Landing skids of a small drone are aluminium tubes, and each hangs on two struts. This piece joins a strut to its skid, square to it. Distances run along the strut from the skid's axis.

- Skid: 6061 tube, 12 mm outside, 1 mm wall.
- Strut: 7075-T6 tube, 12 mm outside. It ends 18 mm from the skid's axis, and its end is bored 10.0 mm, 16 mm deep.
- Worst landing: 160 N across the strut, acting at the skid's axis.
- The joint is permanent, lives outdoors and should not stand out beyond the 12 mm tubes.
- Quantity: 48 a year.

The two tubes want different joints. The 6061 skid welds well; the 7075 strut does not, and heat would soften it. So the foot is 6061, welded to the skid and bonded into the strut.

It is turned from bar: a 12 mm body flush with both tubes, then a 9.9 mm spigot 15 mm long, which leaves a thin glue line in the strut's bore. A 6 mm hole right through saves weight.

At the strut's end the load is 160 N x 18 mm = 2.9 N m. The spigot's 82 mm³ sees 35 MPa, well within even softened 6061. The moment is smaller still at the weld.

The skid end is coped with a 12.1 mm cutter, so the foot sits 3 mm down over the tube. That locates it for welding and gives a curved seam instead of a line contact.

The model, in CadQuery:

```python
"""Strut foot. Welded to the skid, where nothing bends it much, and bonded in a strut, which can't be welded.

z runs into the strut from its end; the skid's axis lies along x at z = -18.
"""

import cadquery as cq

BOND = 0.1  # the cope is so much wider than the skid
SKID = (12, 1)
STRUT_COPE = 3
FOOT, FOOT_SPIGOT, FOOT_BORE = 18, (9.9, 15), 6  # from the skid's axis to a strut's end; diameter and length

FOOT_L = FOOT - SKID[0] / 2 + STRUT_COPE

(d, length), radius, bore = FOOT_SPIGOT, SKID[0] / 2, FOOT_BORE / 2
skid = cq.Workplane("YZ", origin=(0, 0, -FOOT)).circle((SKID[0] + BOND) / 2).extrude(10, both=True)
foot = (
    cq.Workplane("XZ")
    .polyline([(bore, -FOOT_L), (radius, -FOOT_L), (radius, 0), (d / 2, 0), (d / 2, length - 0.5), (d / 2 - 0.5, length), (bore, length)])
    .close()
    .revolve(360, (0, 0, 0), (0, 1, 0))
    .cut(skid)
)

result = foot
```
